Design the hidden piece that ties a polyurethane suction cup to its metal fitting. Zero is the fitting's end face, a ring from 10.2 to 12.2 mm diameter, on which your part seats.

Above zero the fitting has an M10 x 1 female thread 15 mm deep, leading to a 5.5 mm air bore that you may not throttle. Below zero your part sits inside the cup, which is moulded. The cup's neck is 24.5 mm across at +4.7 and widens to 28 mm at -0.7, then curves out to a slope of 34 degrees. Its underside is at -9.5, with a 14 mm opening on the axis. Leave 2 mm of polyurethane below any metal outside that opening.

The cup pulls with 275 N, or pushes sideways with 148.5 N at 20 mm below zero. It must not turn on your part. The joint is tightened to 5 N m, with access to your part only through the opening; a high-strength anaerobic resin locks and seals its thread for good. Limit: 10 g. Quantity: 5,000 a year.

Since the cup is moulded, it can be cast round a flange instead of being clamped. The flange is 28 mm across, wider than the neck, and 2 mm thick. Its top bears about 400 mm², so 275 N presses with 0.7 MPa even without a bond. Six 3 mm holes fill with polyurethane and stop the cup turning; rounded edges keep the flange from cutting it.

The piece is turned from aluminium 6061-T6 bar and weighs about 7 g; steel would weigh 19 g. The head stays bare for bonding.

A 15 mm collar seats on the fitting. The shank is 13.5 mm long, short of the thread's 15 mm, with 10.7 mm of full thread. At 5 N m, about 2.5 kN, the 8.4 mm relief round the 6.2 mm bore sees 99 MPa.

A broached socket for a 6 mm key opens downward. It is 6 mm deep and ends 1.5 mm below the seat, clear of the relief. The bore guides the broach and carries the air.

CAD program (CadQuery, mm):

```python
"""Retaining screw."""

import math

import cadquery as cq

RELIEF_PITCHES = 2  # width of a thread's relief
TIP_PITCHES = 0.8  # chamfer at a thread's tip, to below its root
SCREW_D = 10  # M10 x 1, ISO 261; 5 N m, locked and sealed for good
SCREW_PITCH = 1
SCREW_L = 13.5  # collar to tip; over one diameter of it is full thread
SCREW_RELIEF_D = 8.4  # DIN 76
SCREW_RELIEF_R = 0.6
COLLAR_D = 15
COLLAR_L = 5.5  # with the flange it takes the whole socket, clear of the thread's relief
COLLAR_ROOT = 1
FLANGE_D = 28  # wider than the neck, so that pull and shear go from the skirt straight into metal
FLANGE_H = 2
FLANGE_EDGE = 0.6  # rounded so that it can't cut the cup
KEY_HOLES = 6  # the polyurethane runs through them and keys the cup against turning
KEY_HOLE_D = 3
KEY_HOLE_PCD = 21
SOCKET_AF = 6.1  # for an ISO 2936 key of 6 mm
SOCKET_DEPTH = 6
SOCKET_MOUTH_D = 7.4  # lead-in for broach and key
SCREW_BORE_D = 6.2  # air passage and the broach's pilot
HEAD_H = COLLAR_L + FLANGE_H


def threaded_end(d, pitch, relief_d, shoulder, tip):
    """Outline (r, z) of a thread from shoulder to tip: its relief, and a 45 degree chamfer at each end."""
    step, lead = (d - relief_d) / 2, TIP_PITCHES * pitch
    start = shoulder + RELIEF_PITCHES * pitch
    return [(relief_d / 2, shoulder), (relief_d / 2, start - step), (d / 2, start), (d / 2, tip - lead), (d / 2 - lead, tip)]


def screw_head():
    """Collar and pierced flange of the retaining screw, which the cup is cast round."""
    rim_below, rim_above = (FLANGE_D / 2, -HEAD_H), (FLANGE_D / 2, -COLLAR_L)
    root, seat_edge = (COLLAR_D / 2, -COLLAR_L), (COLLAR_D / 2, 0)
    return (
        cq.Workplane("XZ")
        .polyline([(0, -HEAD_H), rim_below, rim_above, root, seat_edge, (0, 0)])
        .close()
        .revolve(360, (0, 0), (0, 1))
        .edges(cq.selectors.RadiusNthSelector(0))
        .edges("<Z")
        .fillet(COLLAR_ROOT)
        .edges(">Z")
        .fillet(FLANGE_EDGE)
        .edges(cq.selectors.RadiusNthSelector(-1))
        .fillet(FLANGE_EDGE)
        .faces("<Z")
        .workplane(origin=(0, 0, -HEAD_H))
        .polarArray(KEY_HOLE_PCD / 2, 0, 360, KEY_HOLES)
        .hole(KEY_HOLE_D)
    )


# The whole piece lies inside the cup and the fitting
thread = threaded_end(SCREW_D, SCREW_PITCH, SCREW_RELIEF_D, 0, SCREW_L)
seat_r = SCREW_RELIEF_D / 2 + 2 * SCREW_RELIEF_R
head = screw_head()

# Threaded shank, rooted in the collar
shank = (
    cq.Workplane("XZ")
    .polyline([(0, -COLLAR_L), (seat_r, -COLLAR_L), (seat_r, 0), *thread, (0, SCREW_L)])
    .close()
    .revolve(360, (0, 0), (0, 1))
    .edges(cq.selectors.RadiusNthSelector(0))
    .edges("<Z")
    .fillet(SCREW_RELIEF_R)
)

# Air bore and key socket
socket = (
    cq.Workplane("XY", origin=(0, 0, -HEAD_H))
    .polygon(6, SOCKET_AF / math.cos(math.pi / 6))
    .extrude(SOCKET_DEPTH)
)
screw = (
    head.union(shank)
    .faces("<Z")
    .workplane(origin=(0, 0, -HEAD_H))
    .cskHole(SCREW_BORE_D, SOCKET_MOUTH_D, 90)
    .cut(socket)
)

result = screw
```
